The foot of a six-axis welding robot stands on a pedestal, carries the turning turret and leads cables from the rear to the centre. Heights are from the top of the pedestal; x runs forward from the vertical axis.

- Pedestal: four M16 threads on a 260 mm square, and two 10 mm dowels at x = −172, 122 mm to either side.
- Turret reducer: face at height 48, spigot 150 mm, twelve M10 threads on a 122 mm circle and an 8 mm dowel hole 61 mm ahead of the axis, all open downward. Its 9 mm grease inlet, 64 mm left of the axis, is filled from outside.
- Cable sleeve: 57 mm, through the centre; four M5 screws on a 72 mm circle hold its flange from below.
- Ten lines, up to 16 mm thick, from a sealed plate of 298 × 129 mm at x = −283.
- Turret: 240 mm across inside the base up to height 153; underside at 155.
- Stop bolt under the turret: in a 36 mm ring, circling at radius 170, heights 139 to 155. Catch it 167.8° either way from the rear; 85 kN.
- Drive torque: 1,225 N m.
- Splashes and dust. 1,200 a year.

The base needs a closed cable way, a stiff reducer seat and a lug that survives a crash. One cored sand casting in ductile iron gives all three without welding.

The deck under the reducer is 16 mm thick and takes the twelve screws from below. Round it stands a drum, 296 mm across at the rim with a 9 mm wall, which fits between the turret's skirt and the circling stop ring.

The lug is 36 mm wide. Half of it plus half the ring is 36 mm, and asin(36/170) = 12.2°, so they touch at 167.8°. R 20 blends, a gusset and a wall filled to about 26 mm behind it spread the 85 kN. The root still carries an estimated 300 MPa. Ductile iron 500-7 yields at 320 in walls up to 30 mm, but in a lug 36 mm thick only 300 is assured, which would leave no margin at all. So the base is cast in grade 600-3, which assures 360 at that thickness. That is a fifth above the estimate, and still the thinnest margin here. In return this iron is harder to machine and stretches less before it breaks.

The foot is 20 mm thick. Two 10 mm holes at deck level drain the drum. Grease enters at a plug on the left and runs through a drilled rib under the deck.

The model, in CadQuery:

```python
"""Base, cast in ductile iron 600-3 for the sake of its lug."""

import math
import cadquery as cq


class Land:
    def __init__(self, side, level, outline, height=7):
        self.side, self.level, self.outline, self.height = side, level, outline, height


class Bore:
    def __init__(self, side, level, at, steps, lead=0.5):  # steps: (diameter, depth) from the mouth inward
        self.side, self.level, self.at, self.steps, self.lead = side, level, at, steps, lead


class Holes:
    def __init__(self, side, level, spots, d, depth, kind="clear", fine=None):  # fine: a fine pitch
        self.side, self.level, self.spots = side, level, spots
        self.d, self.depth, self.kind, self.fine = d, depth, kind, fine


ORIGIN = (0, 0)
DRAFT, STOCK = 1.5, 2.5
PITCH = {3: 0.5, 4: 0.7, 5: 0.8, 6: 1, 8: 1.25, 10: 1.5, 12: 1.75, 14: 2, 16: 2}
CLEAR = {3: 3.4, 4: 4.5, 5: 5.5, 6: 6.6, 8: 9, 10: 11, 14: 15}
GROOVE_DEPTH = 0.8
PLANES = {"X": ("YZ", 1), "Y": ("XZ", -1), "Z": ("XY", 1)}  # the plane across each axis, and whether its normal runs up or down that axis


def polar(radius, angle, about=ORIGIN):
    return about[0] + radius * math.cos(math.radians(angle)), about[1] + radius * math.sin(math.radians(angle))


def bolt_circle(diameter, count, first=0, about=ORIGIN):
    return [polar(diameter / 2, first + 360 * k / count, about) for k in range(count)]


def grid(us, vs):
    return [(u, v) for u in us for v in vs]


def sense(side):
    return -1 if side[0] == "-" else 1


def plane(side, level):
    """The workplane at that level whose own x and y are the two numbers of a place."""
    name, up = PLANES[side[-1]]
    return cq.Workplane(name).workplane(offset=up * level)


def circle(diameter, at=ORIGIN):
    return [(*at, diameter / 2)]


def rounded(*corners):
    """The outline of a polygon whose corners (u, v, radius) are rounded."""
    circles = []
    for before, (u, v, radius), after in zip(corners[-1:] + corners[:-1], corners, corners[1:] + corners[:1]):
        a, b = (cq.Vector(p[0] - u, p[1] - v, 0).normalized() for p in (before, after))
        centre = cq.Vector(u, v, 0) + (a + b).normalized() * (radius / math.sin(a.getAngle(b) / 2))
        circles.append((centre.x, centre.y, math.copysign(radius, b.cross(a).z)))
    return circles


def oblong(u0, u1, v0, v1, radius):
    return rounded((u0, v0, radius), (u1, v0, radius), (u1, v1, radius), (u0, v1, radius))


def bends(outline):
    """An outline is a string drawn anticlockwise round circles (u, v, radius); a negative radius makes a hollow. For each circle: where the string meets it, the middle of its arc, and where it leaves."""
    pairs = zip(outline, outline[1:] + outline[:1])
    normals = [math.degrees(math.atan2(b[1] - a[1], b[0] - a[0]) - math.acos((a[2] - b[2]) / math.dist(a[:2], b[:2]))) for a, b in pairs]
    arcs = []
    for (u, v, r), first, last in zip(outline, normals[-1:] + normals[:-1], normals):
        sweep = (last - first) % 360 - 360 * (r < 0)
        arcs.append([polar(r, first + sweep * share, (u, v)) for share in (0, 0.5, 1)])
    return arcs


def prism(axis, outline, start, end, draft=0):
    """Extrudes an outline from one level to another; with draft it narrows on the way."""
    sketch = plane(axis, start)
    if len(outline) == 1:
        u, v, radius = outline[0]
        sketch = sketch.moveTo(u, v).circle(radius)
    else:
        arcs = bends(outline)
        sketch = sketch.moveTo(*arcs[-1][2])
        for meets, middle, leaves in arcs:
            sketch = sketch.lineTo(*meets).threePointArc(middle, leaves)
        sketch = sketch.close()
    return sketch.extrude(PLANES[axis[-1]][1] * (end - start), taper=draft)


def chamfered(profile):
    """The corners (diameter, level) of a turned section; a third number breaks that corner by so much."""
    corners = []
    for before, here, after in zip(profile[-1:] + profile[:-1], profile, profile[1:] + profile[:1]):
        if len(here) == 2:
            corners.append(here)
            continue
        for other in (before, after):
            share = here[2] / math.hypot((other[0] - here[0]) / 2, other[1] - here[1])
            corners.append((here[0] + share * (other[0] - here[0]), here[1] + share * (other[1] - here[1])))
    return corners


def turned(profile, at=ORIGIN):
    """Revolves a section of corners (diameter, level) about an upright axis."""
    section = [(-d / 2, level) for d, level in chamfered(profile)]
    return cq.Workplane("YZ", origin=(*at, 0)).polyline(section).close().revolve(360, (0, 0, 0), (0, 1, 0))


def face_off(part, *lands):
    for land in lands:
        part = part.cut(prism(land.side, land.outline, land.level, land.level + sense(land.side) * land.height))
    return part


def bore_out(part, *bores):
    for bore in bores:
        steps, lead = bore.steps, bore.lead
        mouth = [(0, -1), (steps[0][0] + 2 * lead, -1), (steps[0][0] + 2 * lead, 0), (steps[0][0], lead)] if lead else [(0, 0), (steps[0][0], 0)]
        walls = [corner for (d, depth), (onward, _) in zip(steps, [*steps[1:], (0, 0)]) for corner in ((d, depth), (onward, depth))]
        part = part.cut(turned([(d, bore.level - sense(bore.side) * depth) for d, depth in mouth + walls], bore.at))
    return part


def pitch_of(holes):
    return holes.fine or PITCH.get(holes.d, 0)


def tap_drill(holes):
    """Diameter and depth of the core hole of a blind thread."""
    return round(holes.d - pitch_of(holes), 2), holes.depth + math.ceil(2.5 * pitch_of(holes))


def zero_mark(side, level, at, depth=6):
    """One of two holes side by side across a joint, which the two pins of a gauge enter only when the axis stands at zero."""
    return Holes(side, level, [at], 4, depth, "ream to floor")


def drill(part, *patterns):
    for holes in patterns:
        steps = [(holes.d, holes.depth)]
        if holes.kind == "tap":
            steps.append(tap_drill(holes))
        elif holes.kind == "ream":
            steps.append((holes.d - 0.2, holes.depth + 1))
        inward = -sense(holes.side) * PLANES[holes.side[-1]][1]
        for d, depth in steps:
            part = part.cut(plane(holes.side, holes.level).pushPoints(holes.spots).circle(d / 2).extrude(inward * depth))
    return part


FOOT_FRONT, FOOT_REAR, FOOT_HALF, FOOT_THICK = 166, -283, 153, 20
DRUM_D, DRUM_TOP, DRUM_WALL = 300, 153, 9
BOX_FRONT, BOX_TOP, TUNNEL_HALF, BOX_WALL = -213, 134, 82, 8
LUG_1_FRONT, LUG_1_HALF, LUG_1_HIGH, LUG_1_BLEND = 176, 18, 32, 20
LUG_1_BACK = 120  # behind the lug the wall of the drum is filled out to this flat
DECK_UNDER, DECK_TOP = 32, 48  # the floor of the drum, which carries reducer 1
BASE_SOLE = Land("-Z", 0, oblong(-340, 220, -200, 200, 40))
BASE_BACK = Land("-X", FOOT_REAR, oblong(-200, 200, -50, 190, 40), 9)
BASE_UNDERDECK = Land("-Z", DECK_UNDER, circle(146), 4)
BASE_DECK = Land("+Z", DECK_TOP + 4, circle(230), 4)
SLEEVE_SEAT = 57
BASE_PILOT = Bore("+Z", DECK_TOP + 4, ORIGIN, [(150, 4), (SLEEVE_SEAT, 22)])
SLEEVE_MOUTH = Bore("-Z", DECK_UNDER, ORIGIN, [(SLEEVE_SEAT, 2)], 1)
ANCHOR_HOLES = Holes("-Z", 0, grid((-130, 130), (-130, 130)), 18, FOOT_THICK + 1)
FOOT_DOWELS = Holes("-Z", 0, [(-172, -122), (-172, 122)], 10, FOOT_THICK + 1, "ream")
CARRIER_1_HOLES = Holes("-Z", DECK_UNDER, bolt_circle(122, 12, 15), CLEAR[10], DECK_TOP - DECK_UNDER)
SLEEVE_TAPS = Holes("-Z", DECK_UNDER, bolt_circle(72, 4, 45), 5, 9, "tap")
FLOOR_BOSS, FLOOR_SCREWS = 8, grid((-47, 47), (9,))  # on bosses in the rear box, so that the connector plate presses its gasket all along the floor
BACK_TAPS = Holes("-X", FOOT_REAR, grid((-142, 142), (14, 120)) + [(0, 121)] + FLOOR_SCREWS, 5, 10, "tap")
BASE_EARTH_TAP = Holes("-X", BOX_FRONT - 22, [(-112, 104)], 6, 12, "tap")  # on a boss in the rear box
CARRIER_1_DOWEL = Holes("+Z", DECK_TOP, [polar(61, 0)], 8, 8, "ream")
DRUM_DRAINS = Holes("+Y", DRUM_D / 2, [(x, DECK_TOP + 4.5) for x in (-40, 40)], 10, 28)  # what drains from the turret into the drum runs out here
GREASE_1_AT, GREASE_1_Z = (0, 64), (DECK_UNDER + DECK_TOP) / 2
GREASE_1_PLUG = Holes("+Y", DRUM_D / 2 + 1, [(GREASE_1_AT[0], GREASE_1_Z)], 10, 14, "tap", fine=1)
GREASE_1_WAY = Holes("+Y", GREASE_1_PLUG.level, GREASE_1_PLUG.spots, tap_drill(GREASE_1_PLUG)[0], GREASE_1_PLUG.level - GREASE_1_AT[1] + 6, "blind")
GREASE_1_PORT = Bore("+Z", DECK_TOP, GREASE_1_AT, [(15, 2 * GROOVE_DEPTH), (9, DECK_TOP - GREASE_1_Z)], 0)
BASE_MARK = zero_mark("+X", LUG_1_FRONT, (0, DRUM_TOP - 10))
ENTRY_X, ENTRY_WINDOW = -DRUM_D / 2 - 2, oblong(-62, 62, 10, DECK_UNDER + 4, 6)  # where the harness leaves the tunnel


def drum_room():
    bore = DRUM_D - 2 * DRUM_WALL - 4
    room = turned([(0, DECK_TOP + 4 + STOCK), (166, DECK_TOP + 4 + STOCK), (180, DECK_TOP), (bore - 6, DECK_TOP, 6), (bore, DRUM_TOP + 1), (0, DRUM_TOP + 1)])
    return room.cut(prism("Z", oblong(LUG_1_BACK, 200, -100, 100, 5), DECK_TOP - 1, DRUM_TOP + 2, DRAFT))


def base_lug():
    """It widens into the drum at both flanks, and a gusset carries it from below."""
    root, foot, under = DRUM_D / 2 + 3, LUG_1_HALF + 2 * LUG_1_BLEND, DRUM_TOP - LUG_1_HIGH
    half = [(LUG_1_BACK + 8, foot, 1), (root - 17, foot, 1), (root, LUG_1_HALF + 1, LUG_1_BLEND), (LUG_1_FRONT + 1, LUG_1_HALF + 1, 3)]
    lug = prism("Z", rounded(*[(x, -y, r) for x, y, r in half], *half[::-1]), under - 2 * LUG_1_BLEND, DRUM_TOP - 1, draft=1.1)
    return lug.cut(prism("Y", rounded((LUG_1_BACK, 0, 1), (200, 0, 1), (200, under + 14, 1), (root, under - 4, LUG_1_BLEND), (LUG_1_BACK, under - 100, 1)), -70, 70))


def base_skin():
    half = [(FOOT_REAR - 5.5, FOOT_HALF, 5), (BOX_FRONT, FOOT_HALF, 8), (BOX_FRONT, TUNNEL_HALF, 14), (-80, TUNNEL_HALF, 8)]
    drum_joint = cq.selectors.BoxSelector((-145, -90, 1), (-110, 90, BOX_TOP + 1))
    foot_joint = cq.selectors.BoxSelector((FOOT_REAR - 10, -FOOT_HALF - 5, FOOT_THICK - 1), (FOOT_FRONT, FOOT_HALF + 5, FOOT_THICK + 1), boundingbox=True)
    return (
        prism("Z", rounded(*[(x, -y, r) for x, y, r in half], *half[::-1]), -STOCK, BOX_TOP, draft=1.1)
        .faces(">Z").edges().fillet(2)
        .union(turned([(0, -STOCK), (DRUM_D + 2, -STOCK), (DRUM_D - 4, DRUM_TOP, 1.5), (0, DRUM_TOP)]))
        .edges(drum_joint).fillet(5)
        .union(prism("Z", oblong(-320, 200, -200, 200, 5), -STOCK, FOOT_THICK))
        .edges(foot_joint).fillet(4)
        .intersect(prism("Z", rounded((FOOT_REAR - 5.4, -FOOT_HALF, 5), (FOOT_FRONT, -FOOT_HALF, 14), (FOOT_FRONT, FOOT_HALF, 14), (FOOT_REAR - 5.4, FOOT_HALF, 5)), -STOCK, DRUM_TOP + 1, 1.1))
        .union(base_lug())
        .cut(drum_room())
    )


def base_room():
    """The rear box, the cable tunnel and the room under the deck."""
    half = [(FOOT_REAR - 20, FOOT_HALF - 20, 5), (BOX_FRONT - BOX_WALL - 2, FOOT_HALF - 20, 6), (BOX_FRONT - BOX_WALL - 2, TUNNEL_HALF - 10, 18), (ENTRY_X, TUNNEL_HALF - 10, 6)]
    corners = [(x, TUNNEL_HALF - 16, 6) for x in (ENTRY_X + 10, ENTRY_X - 20)]
    room = (
        prism("Z", rounded(*[(x, -y, r) for x, y, r in half], *half[::-1]), 8, BOX_TOP - BOX_WALL)
        .union(prism("Z", [*[(x, -y, r) for x, y, r in corners[::-1]], (*ORIGIN, -DRUM_D / 2), *corners], DECK_TOP, BOX_TOP - BOX_WALL))  # above the deck the tunnel follows the drum, which keeps the wall even
        .faces(">Z").edges().fillet(3)
        .union(prism("X", ENTRY_WINDOW, -170, -100))
        .union(turned([(0, -STOCK), (278, -STOCK), (276, DECK_UNDER + 4, 6), (158, DECK_UNDER + 4), (142, DECK_UNDER - STOCK), (0, DECK_UNDER - STOCK)]))
        .cut(prism("Y", circle(24, GREASE_1_PLUG.spots[0]), GREASE_1_AT[1] + 12, DRUM_D / 2))
    )
    for boss in [[(0, 121, 9), (0, 129, 9)], *[[(y, z, FLOOR_BOSS), (y, 0, FLOOR_BOSS)] for y, z in FLOOR_SCREWS]]:
        room = room.cut(prism("X", boss, FOOT_REAR - 30, FOOT_REAR + 22))
    (y, z), = BASE_EARTH_TAP.spots
    length, high = y + FOOT_HALF + 20, BOX_FRONT - BASE_EARTH_TAP.level
    narrowing = 2 * high * math.tan(math.radians(3))
    earth_boss = (
        cq.Workplane("ZY", origin=(BOX_FRONT, (y - FOOT_HALF) / 2, z))
        .slot2D(length, 20, 90)
        .workplane(offset=high)
        .slot2D(length - narrowing, 20 - narrowing, 90)
        .loft()
    )
    return room.cut(earth_boss)  # the earth boss runs into the side wall, which feeds it


base = base_skin().cut(base_room())
base = face_off(base, BASE_SOLE, BASE_BACK, BASE_UNDERDECK, BASE_DECK)
base = bore_out(base, BASE_PILOT, SLEEVE_MOUTH, GREASE_1_PORT)
base = drill(base, ANCHOR_HOLES, FOOT_DOWELS, CARRIER_1_HOLES, SLEEVE_TAPS, BACK_TAPS, BASE_EARTH_TAP, CARRIER_1_DOWEL, DRUM_DRAINS, GREASE_1_PLUG, GREASE_1_WAY, BASE_MARK)

result = base
```
